Five push buttons of a laboratory instrument need a plunger each, 10,000 a year, to carry a gloved finger's press from a sealed film to a switch on the board behind.

Datum is the panel's outer face, z = 0, inward negative. The panel is 3 mm thick with a 12.8 mm round opening. An unbroken film covers it and has a hollow pillow over each opening: 12.5 mm wide inside at z = 0, narrowing to 11.5 mm at z = 0.5. The switch's button rests at z = −6 and travels 0.3 mm; pressing the whole key takes 4 to 5 N. At rest the plunger must not touch the pillow, or the film could hold the switch down. It is put in from behind, and must not pass out through the opening. The nearest plunger's axis is 16 mm away.

At 10,000 a year a mould pays, and ABS is stiff enough for a press of 5 N. The plunger is a cap 12.5 mm across, with 0.15 mm of play all round in the panel.

Its top stands at z = 0.3, which leaves 0.2 mm under the pillow. The top edge is rounded by 1 mm: a square edge, 12.4 mm across, would strike the pillow, which is only 11.9 mm wide at that height.

A 14.7 mm flange is too wide for the opening and keeps the plunger behind the panel. It sits 0.4 mm below the panel's rear face and clears the next flange by 1.3 mm.

A central pin, 2 mm at its tip, stands on the switch at z = −6.  The cap is hollow, with walls of 1.2 to 1.3 mm, so that it cools evenly. The sides have draft, and the gate is on the flange, out of sight.

CAD program (CadQuery, mm):

```python
"""Key. A plunger under the film that stands on its switch by a pin, and is kept in by a flange with play behind the panel."""

import cadquery as cq

wall = 3
key_d = 12.5
key_play = 0.4
dome_h = 0.5
panel_depth = 11
switch_h = 5
key_top = dome_h - 0.2  # clear of its pillow, so that the film cannot hold a switch down

r, flange = key_d / 2, -wall - key_play

result = (
    cq.Workplane("XZ")
    .polyline(
        [
            (0, key_top),
            (r - 0.05, key_top),
            (r, flange),
            (r + 1.1, flange),
            (r + 1.1, flange - 1),
            (r - 1.2, flange - 1),
            (r - 1.3, key_top - 1.3),
            (1.1, key_top - 1.3),
            (1, switch_h - panel_depth),
            (0, switch_h - panel_depth),
        ]
    )
    .close()
    .revolve(360, (0, 0, 0), (0, 1, 0))
    .faces(">Z")
    .edges()
    .fillet(1)
)
```
